A pusher motor is bolted to an upright plate at the very end of a drone's tail. Two brackets hold that plate near the motor, but its lower part can still swing sideways. Your part braces it.

- Level: mid-plane at z = 600; the motor's axis is at z = 710.
- Front neighbour: a bulkhead, 6 mm thick, with its rear face at x = 2419. It has a mortise 40.2 × 6.2 on the centre line.
- Rear neighbour: the motor plate, 3 mm thick, with its front face at x = 2567 and the same mortise.
- Sides: the tail's shell. At this height its inside is about 91 mm from the centre line at the front and 39 mm at the rear.

The motor's peak torque is 8.4 N m. Cooling air flows aft through the tail. One per aircraft, 60 a year.

If the shelf alone stops the plate from turning, it sees 8.4 / 0.11 = 76 N sideways. A flat plate in its own plane takes that with ease, so I use 6 mm birch plywood, which also fits the mortises directly.

Laser cutting gives the curved sides and the tabs in one step. A 40 mm tab at each end passes right through its neighbour, 6 mm in front and 3 mm behind, so the part places itself and carries side load on the tab's edges as well as through glue. The sides follow the shell at the shelf's lower face, where the tail is narrower, so the shell closes round it without sanding.

The middle does little in bracing. I cut out a tapered opening, 124 mm wide in front and 68 mm behind, with 8 mm corners. The rim that stays is a little over 20 mm wide at the sides, and 48 mm of plate remains next to the motor plate.

The part in build123d (millimetres):

```python
"""Tail shelf. Braces the firewall, which is the motor plate, sideways.

x and y are the drone's own; the shelf's mid-plane is drawn on z = 0 and sits at z = 600 in the drone.
"""

import math
from bisect import bisect
from functools import cache
from build123d import *

BOND, BUTT = 0.12, 0.16  # glue lines on a face, and between the edges of two skins
PLY_FRAME = 6
HULL_WALL = 2.1
HULL = [
    (0, 12, 414, 438, 2.0, 2.0, 426, 0.2),
    (30, 47, 367, 487, 2.1, 2.2, 426, 0.12),
    (100, 87, 326, 565, 2.15, 2.45, 428, 0.09),
    (220, 127, 299, 642, 2.25, 3.15, 432, 0.075),
    (470, 170, 278, 731, 2.3, 3.7, 450, 0.065),
    (800, 188, 270, 787, 2.5, 2.9, 485, 0.065),
    (1300, 192, 271, 813, 2.6, 2.5, 530, 0.065),
    (1700, 186, 282, 811, 2.9, 2.4, 572, 0.065),
    (2040, 168, 302, 781, 3.7, 2.15, 616, 0.065),
    (2250, 137, 340, 766, 4.0, 2.05, 650, 0.07),
    (2420, 98, 420, 757, 3.5, 2.1, 678, 0.08),
    (2580, 47, 558, 753, 2.9, 2.4, 695, 0.095),
]
TAIL_X = 2570
CONE_X = 2417  # the tail cone is formed apart, so that the shells fit the router
FRAME_X = (250, 490, 700, 1460, 1670, 2062, CONE_X - 1)
FIREWALL_T = 3
TAIL_SHELF_Z = 600


def steps(first, last, count):
    return [first + (last - first) * k / count for k in range(count + 1)]


def solve(rising, low, high):
    """Where a rising function passes zero."""
    for _ in range(36):
        middle = (low + high) / 2
        low, high = (middle, high) if rising(middle) < 0 else (low, middle)
    return middle


def curve(points):
    return Edge.make_spline([Vector(p) for p in points], parameters=list(range(len(points))))


def loop(*runs):
    """A closed wire through corners (points) and fair curves (lists of points)."""
    ends = [(Vector(run[0]), Vector(run[-1])) if isinstance(run, list) else (Vector(run), Vector(run)) for run in runs]
    edges = []
    for run, (_, last), (following, _) in zip(runs, ends, ends[1:] + ends[:1]):
        if isinstance(run, list):
            edges.append(curve(run))
        if (following - last).length > 1e-6:
            edges.append(Edge.make_line(last, following))
    return Wire(edges)


def area(*runs):
    face = Face(loop(*runs))
    return face if face.normal_at().Z > 0 else -face


def window(x0, x1, y0, y1, radius=0):
    face = area((x0, y0), (x1, y0), (x1, y1), (x0, y1))
    return face.fillet_2d(radius, face.vertices()) if radius else face


def rounded(*corners):
    """A polygon of corners (x, y, radius)."""
    face = area(*[corner[:2] for corner in corners])
    for x, y, radius in corners:
        if radius:
            face = face.fillet_2d(radius, [face.vertices().sort_by_distance((x, y, 0))[0]])
    return face


def plate(outline, thickness):
    with BuildPart() as flat:
        extrude(outline, amount=thickness / 2, both=True)
    return flat.part


def battens(rows, measure=float):
    """Natural cubic splines through the columns of a table, as a function of its first column."""
    knots = [measure(row[0]) for row in rows]
    gaps = [b - a for a, b in zip(knots, knots[1:])]
    columns = list(zip(*rows))[1:]
    bends = [[0.0] * len(knots) for _ in columns]
    for v, bend in zip(columns, bends):
        for k in list(range(1, len(knots) - 1)) * 30:
            kink = (v[k + 1] - v[k]) / gaps[k] - (v[k] - v[k - 1]) / gaps[k - 1]
            bend[k] = (6 * kink - gaps[k - 1] * bend[k - 1] - gaps[k] * bend[k + 1]) / (2 * (gaps[k - 1] + gaps[k]))

    @cache
    def row(x):
        k = min(max(bisect(knots, measure(x)) - 1, 0), len(knots) - 2)
        a, b = (knots[k + 1] - measure(x)) / gaps[k], (measure(x) - knots[k]) / gaps[k]
        return [a * v[k] + b * v[k + 1] + ((a ** 3 - a) * m[k] + (b ** 3 - b) * m[k + 1]) * gaps[k] ** 2 / 6 for v, m in zip(columns, bends)]

    return row


hull_row = battens(HULL, lambda x: math.sqrt(x + 3))  # fair over the root of x, which rounds the nose


def oval(angle, fullness):
    c, s = math.cos(math.radians(angle)), math.sin(math.radians(angle))
    reach = (abs(c) ** fullness + abs(s) ** fullness) ** (-1 / fullness)
    return reach * c, reach * s


def hull_surface(x, angle):
    """The right side's outer face: -90 degrees is the keel, 90 the crown."""
    half, keel, crown, above, below, widest, draft = hull_row(x)
    across, up = oval(angle, above if angle > 0 else below)
    height = crown - widest if angle > 0 else widest - keel
    return Vector(x, BUTT / 2 + half * across, widest + (height - draft * half * abs(across)) * up)


def hull_normal(x, angle):
    return (hull_surface(x, angle + 0.05) - hull_surface(x, angle - 0.05)).cross(hull_surface(x + 0.05, angle) - hull_surface(x - 0.05, angle)).normalized()


def hull_point(x, angle, depth=0):
    """The point of station x that lies so deep under the outer face."""
    n = hull_normal(x, angle)
    return hull_surface(x, angle) - Vector(0, n.Y if abs(angle) < 90 else 0, n.Z) * (depth / (1 - n.X ** 2))


def angle_at_height(x, z, depth=0):
    return solve(lambda angle: hull_point(x, angle, depth).Z - z, -90, 90)


def half_width(x, z):
    """How far a bonded plate may reach from the centre line."""
    return hull_point(x, angle_at_height(x, z, HULL_WALL + BOND), HULL_WALL + BOND).Y


TAB_W = 40


def hull_shelf(first, last, heights):
    """Plan of a level plate that reaches both shells."""
    right = [(x, min(half_width(x, z) for z in heights(x))) for x in steps(first, last, 8)]
    return area(right, [(x, -y) for x, y in right[::-1]])


first, last = FRAME_X[6] + PLY_FRAME / 2, TAIL_X - FIREWALL_T
with BuildSketch() as shelf:
    add(hull_shelf(first, last, lambda x: [TAIL_SHELF_Z - PLY_FRAME / 2]))
    add(window(first - PLY_FRAME, TAIL_X, -TAB_W / 2, TAB_W / 2))
    add(rounded((first + 16, -62, 8), (last - 48, -34, 8), (last - 48, 34, 8), (first + 16, 62, 8)), mode=Mode.SUBTRACT)

result = plate(shelf.sketch, PLY_FRAME)
```
